- Job: keep hose water out of a motor's terminal box, between its rim and a screwed lid.
- Origin at the middle of the rim, y toward the rear.
- Rim and lid: 64 x 42 mm outside, lid corners rounded 1.5 mm.
- Opening to keep free: 57 x 32.5 mm, its middle at y = 1.25. In its corners the rim widens into bosses of 5 mm radius round the screws; where these meet the walls, the opening is rounded 3 mm.
- Screws at x ±26.25, y ±15.25. Each passes through a metal pad 6.5 mm across, which holds lid and rim 0.8 mm apart.
- 2,000 a year; the joint is opened for cable changes.

A gap of 0.8 mm that no screw can close further asks for a 1 mm sheet, squeezed by 20%. Nitrile rubber, cut with a steel-rule die, is enough for a flat seal in this number.

The gasket covers the whole rim: 3.5 mm wide at the sides and rear, and 6 mm in front. It follows the bosses, so it can't hang into the opening and catch on a plug.

The holes are 6.8 mm and clear the pads by 0.15 mm all round. Between a hole and the opening 5 - 3.4 = 1.6 mm of rubber is left. That is the narrowest seal, and it has to stop water that comes down past a screw.

CAD program (build123d, mm):

```python
"""Lid gasket."""

from build123d import *

def four(x, y):
    return [(x, y), (-x, y), (-x, -y), (x, -y)]


BODY = 64
GASKET = 1
PAD_D, PAD_ROOM = {3: 5, 4: 6.5}, 0.3  # pad by thread (the lid's screws are M4): the pads seat on the rim, set the squeeze and earth the lid
BLOCK_L = 42
BOX_WALL, PORT_WALL = 3.5, 6
BOX_BOSS_R = 5
BOX_CORNER_R = 3
LID_R = 1.5
LID_SCREWS = four(52.5 / 2, 30.5 / 2)


def box_mouth():
    with BuildSketch() as sketch:
        with Locations((0, (PORT_WALL - BOX_WALL) / 2)):
            Rectangle(BODY - 2 * BOX_WALL, BLOCK_L - BOX_WALL - PORT_WALL)
        add(corner_bosses(BOX_BOSS_R), mode=Mode.SUBTRACT)
    return rounded(sketch.sketch, BOX_CORNER_R)


def corner_bosses(r):
    """The metal round the four lid screws, run out to the walls."""
    x, y = LID_SCREWS[0]
    with BuildSketch() as sketch:
        with Locations(*four(x + r, y + r)):
            RectangleRounded(4 * r, 4 * r, r)
    return sketch.sketch


def rounded(outline, r):
    """The outline with its outward corners rounded."""
    with BuildSketch() as sketch:
        add(outline)
        offset(amount=-r)
        offset(amount=r)
    return sketch.sketch


def lid_outline():
    with BuildSketch() as sketch:
        RectangleRounded(BODY, BLOCK_L, LID_R)
    return sketch.sketch


with BuildPart() as gasket:
    extrude(lid_outline(), GASKET)
    extrude(box_mouth(), GASKET, mode=Mode.SUBTRACT)
    with Locations(*LID_SCREWS):
        Hole((PAD_D[4] + PAD_ROOM) / 2)

result = gasket.part
```
